A camera gimbal's lowest arm links the upright pan motor to a column beside it. Take the pan axis and the arm's underside as datum. The motor's 56 mm flange enters the underside by 3 mm and has M4 threads on 16 x 44 mm, the long way across the arm. Leads with a 12 mm wide plug come up through its middle, past a collar of 18 mm, and must reach the column's foot and stay accessible. The column, 48 mm wide and 31 mm deep, stands 195 to 226 mm out with its foot 15 mm up. It has four M4 threads 202.5 and 218.5 mm out, 16 mm to each side. A fixed housing lies 1 mm below the arm out to 96 mm. The column brings in up to 17 N m of bending, and 2.1 N m of twist along the arm. Weight counts. 150 a year.

The arm is a 16 mm plate of 6061, milled hollow from above: an 84 mm head and a 48 mm stem. Five bays, 13.5 mm deep, leave a 2.5 mm floor, 4 mm sides and 7 mm webs. The open section has about 420 mm³, so 16 N m at the first bay gives under 40 MPa.

An open trough is soft in twist. So a seat 2 mm deep and 13 M3 threads take a lid that closes it into a box, and the leads stay reachable. A way 16 mm wide is cut through the webs for the plug, down to 6 mm above the underside. It starts at a 19 mm hole over the collar.

From below I bore the 56 mm recess for the flange, 3 mm deep. The column's screws enter from below too, with their heads sunk 7 mm. At the top the column stands in a rebate 1 mm deep. Milling from stock needs no casting tool at 150 a year.

The model, in CadQuery:

```python
"""Pan arm."""

import math
import cadquery as cq

SIDES = (-1, 1)
UNC = 9.525  # 3/8-16 UNC tripod thread, ISO 1222
PITCH = {2: 0.4, 3: 0.5, 4: 0.7, 5: 0.8, 6: 1, UNC: 1.5875, 12: 1, 25: 1}
CLEARANCE = {2: 2.4, 3: 3.4, 4: 4.5, 5: 5.5, UNC: 10}
COUNTERBORE = {3: 6, 4: 8, 5: 10}
DRILL_POINT = 140
LEAD_IN = 0.3


def corners(x, y, middle=0):
    return [(middle + a * x, b * y) for a in SIDES for b in SIDES]


HOUSING_L = 31
SHIELD_BACK = 34
LINK_GAP = 4
FLANGE_D = 56
FLANGE_Z = 7
FLANGE_BOLTS = corners(8, 22)
FLANGE_PILOT = FLANGE_Z - LINK_GAP
COLLAR_D = 18
PLUG_WAY = 16
ROLL_X = -195
WEB = 7
BAY_CORNER = 5.5
CLOSING_T = 2
PAN_ARM_T, PAN_ARM_W, PAN_HUB_D, REBATE = 16, 48, 84, 1
PAN_ARM_END = ROLL_X - SHIELD_BACK
PAN_BAYS = (-184, -44, 40, 5, 13.5)  # from, to, width, count, depth
PAN_SEAT = [(ROLL_X + 1.5, 21.5), (-34.5, 21.5), (-34.5, 13), (23, 13)]  # half its outline
PAN_SEAT_Z, PAN_GROOVE_Z = PAN_ARM_T - CLOSING_T, 6
COLUMN_SCREWS = corners(8, 16, ROLL_X - HOUSING_L / 2)
FLANGE_GRIP = 13  # where the heads of the flange screws bear in a link


def webs(bays):
    """Where the cross webs stand between the bays of an arm."""
    start, end, width, count, depth = bays
    return [start - WEB / 2 + (end - start + WEB) * k / count for k in range(1, count)]


def walls(bays):
    """The webs, and the two ends."""
    return [bays[0] - WEB / 2, *webs(bays), bays[1] + WEB / 2]


PAN_COVER_SCREWS = [(x, a * 16.5) for x in walls(PAN_BAYS) for a in SIDES] + [(17, 0)]


def strip(start, end, width, bottom, top, corner=0):
    block = (
        cq.Workplane("XY", origin=((start + end) / 2, 0, bottom))
        .rect(end - start, width)
        .extrude(top - bottom)
    )
    return block.edges("|Z").fillet(corner) if corner else block


def arm_blank(head, end, width, thickness):
    """A round head on a straight stem that runs along x to end."""
    return (
        cq.Workplane("XY")
        .circle(head / 2)
        .extrude(thickness)
        .union(strip(end, 0, width, 0, thickness, 3))
        .edges("|Z")
        .edges(cq.selectors.BoxSelector((-head / 2, -width / 2 - 1, -1), (0, width / 2 + 1, thickness + 1)))
        .fillet(12)
    )


def pan_seat():
    (back, wide), (front, _), (_, narrow), (nose, _) = PAN_SEAT
    return (
        strip(back, front, 2 * wide, PAN_SEAT_Z, PAN_ARM_T, BAY_CORNER)
        .union(strip(2 * front, nose, 2 * narrow, PAN_SEAT_Z, PAN_ARM_T, BAY_CORNER))
        .edges("|Z")
        .edges(cq.selectors.BoxSelector((front - 0.5, -narrow - 1, 0), (front + 0.5, narrow + 1, PAN_ARM_T)))
        .fillet(2)
    )


def flange_bore():
    r = FLANGE_D / 2
    return (
        cq.Workplane("XZ")
        .polyline([(0, 0), (r + LEAD_IN, 0), (r, LEAD_IN), (r, FLANGE_PILOT), (0, FLANGE_PILOT)])
        .close()
        .revolve(360, (0, 0), (0, 1))
    )


def tapped_holes(m, places, z, depth):
    core, reach = (m - PITCH[m]) / 2, depth + 2 * PITCH[m]
    tip = reach + core / math.tan(math.radians(DRILL_POINT / 2))
    hole = (
        cq.Workplane("XZ")
        .polyline([(0, 0), (m / 2, 0), (m / 2, -depth), (core, -depth), (core, -reach), (0, -tip)])
        .close()
        .revolve(360, (0, 0), (0, 1))
        .val()
    )
    return (
        cq.Workplane("XY", origin=(0, 0, z))
        .pushPoints(places)
        .eachpoint(lambda loc: hole.moved(loc), True)
    )


arm = (
    arm_blank(PAN_HUB_D, PAN_ARM_END, PAN_ARM_W, PAN_ARM_T)
    .faces(">Z")
    .edges()
    .chamfer(REBATE)
    .cut(strip(PAN_ARM_END, ROLL_X, PAN_ARM_W, PAN_ARM_T - REBATE, PAN_ARM_T))
    .cut(pan_seat())
)
for a, b in zip(walls(PAN_BAYS), walls(PAN_BAYS)[1:]):
    arm = arm.cut(strip(a + WEB / 2, b - WEB / 2, PAN_BAYS[2], PAN_ARM_T - PAN_BAYS[4], PAN_ARM_T, BAY_CORNER))
arm = arm.cut(strip(PAN_ARM_END + 2.5, 0, PLUG_WAY, PAN_GROOVE_Z, PAN_ARM_T, BAY_CORNER))

under = cq.Workplane(cq.Plane((0, 0, 0), (1, 0, 0), (0, 0, -1)))
top = cq.Workplane("XY", origin=(0, 0, PAN_ARM_T))
arm = (
    arm.cut(flange_bore())
    .copyWorkplane(under)
    .pushPoints(COLUMN_SCREWS)
    .cboreHole(CLEARANCE[4], COUNTERBORE[4], 7)
    .copyWorkplane(top)
    .pushPoints(FLANGE_BOLTS)
    .cboreHole(CLEARANCE[4], COUNTERBORE[4], PAN_ARM_T - FLANGE_GRIP)
    .cut(tapped_holes(3, PAN_COVER_SCREWS, PAN_SEAT_Z, 7))
    .copyWorkplane(top)
    .pushPoints([(0, 0)])
    .hole(COLLAR_D + 1)
)

result = arm
```
